Fingers squeeze this part against the handle of an air tool to push its valve open, pulling 60 to 75 mm ahead of the pivot with 20 N or so. Taking the 3 mm pivot pin as datum, the pin passes through a lug 16.4 mm wide, beside which the body is cut away from 7.7 mm ahead of the pin to 8.8 mm behind it and up to 4.3 mm above it; a valve stem of 4.5 mm diameter points down 15.5 mm ahead, ends 11.5 mm below the pin when shut, and needs 54 N to start and 4 mm of lift; the body's underside lies 3.1 mm below the pin at 7.5 mm behind it, and the handle's underside 5.7 mm below it further forward. Released, it must stand clear of the stem, it works in oil and metal dust for 250,000 squeezes, and the yearly need is 6,000.

A pressed channel suits 6,000 a year: one blank of 1.52 mm C45, bent up, pierced and hardened so that the stem does not wear a dent. The pin holes, 3.2 mm, are pierced after forming so that they line up.

The channel is 20 mm wide, which leaves 17 mm between the ears for the 16.4 mm lug. Its web runs 5.7 mm below the pin. The tail ends 5.3 mm behind the pin and meets the body when the web slopes 24° down, leaving 1.6 mm of air under the stem, so the valve always seats.

Ahead of the stem the web curves at 230 mm radius back toward the line of the handle, and ends in a round tip 78 mm from the pin. With 18 N at 60 mm, the moment at the stem is about 800 N mm. The bare web alone would carry it at 104 N/mm², and low side walls help.

The part in CadQuery (millimetres):

```python
"""Lever, drawn with the pin at the origin and the straight part of its web level, its tip toward -x; released on the tool, the web slopes 24 degrees down toward the tip."""

from math import cos, radians, sin, tan
import cadquery as cq

GAUGE = 1.52  # 16 gauge sheet
COLLAR_L = 7
BODY_D = 38
BODY_TAPER = 0.6
LEVER_X = 89
LEVER_Z = -15
LEVER_SLOPE = 24
LEVER_W = 20
WEB_DROP = 5.7
WEB_STRAIGHT = 20
WEB_R = 230
WEB_ARC = 14.7
LEVER_BEND = 2.3
EAR_HOLE = 3.2
BELLY_Z = -(BODY_D / 2 - (LEVER_X + 7.5 - COLLAR_L) * tan(radians(BODY_TAPER)))
LEVER_TAIL = (BELLY_Z - LEVER_Z + WEB_DROP * cos(radians(LEVER_SLOPE))) / sin(radians(LEVER_SLOPE))
LEVER_SIDE = [(LEVER_TAIL, -9), (LEVER_TAIL, 1.1, 1.5), (-2.1, 4.4, 3), (-7.2, -2, 2), (-8.5, -4.6, 1), (-15, -4.6, 6), (-23, -1.9, 6),
              (-41, -1.1, 150), (-58.5, 1.5, 4), (-62.5, -0.9, 3), (-80, 2.9), (-80, -9)]


def outline(corners):
    """A flat polygon with rounded corners."""
    sketch = cq.Sketch().polygon([corner[:2] for corner in corners + corners[:1]])
    for x, y, *radius in corners:
        if radius:
            nearest = cq.selectors.NearestToPointSelector((x, y, 0))
            sketch = sketch.reset().vertices(nearest).fillet(radius[0])
    return sketch.reset()


def lever_channel(inset):
    """The solid that the lever's outside (inset 0) or inside (inset GAUGE) wraps."""
    floor = -WEB_DROP - GAUGE + inset
    radius = WEB_R - inset

    def arc_point(angle):
        a = radians(angle)
        return (-WEB_STRAIGHT - radius * sin(a), floor + radius * (1 - cos(a)))

    spine = (
        cq.Workplane("XZ")
        .moveTo(12, floor)
        .lineTo(-WEB_STRAIGHT, floor)
        .threePointArc(arc_point((WEB_ARC + 2) / 2), arc_point(WEB_ARC + 2))
    )
    half, bend = LEVER_W / 2 - inset, LEVER_BEND + GAUGE - inset
    section = outline([(-half, floor, bend), (half, floor, bend), (half, 8), (-half, 8)])
    return cq.Workplane("YZ", origin=(12, 0, 0)).placeSketch(section).sweep(spine)


tip = -WEB_STRAIGHT - WEB_R * sin(radians(WEB_ARC))
side = (
    cq.Workplane("XZ")
    .placeSketch(outline(LEVER_SIDE).circle(EAR_HOLE / 2, mode="s"))
    .extrude(LEVER_W, both=True)
)
plan = cq.Workplane("XY").slot2D(-2 * tip, LEVER_W + 1).extrude(12, both=True)

lever = lever_channel(0).cut(lever_channel(GAUGE)).intersect(side).intersect(plan)

result = lever
```
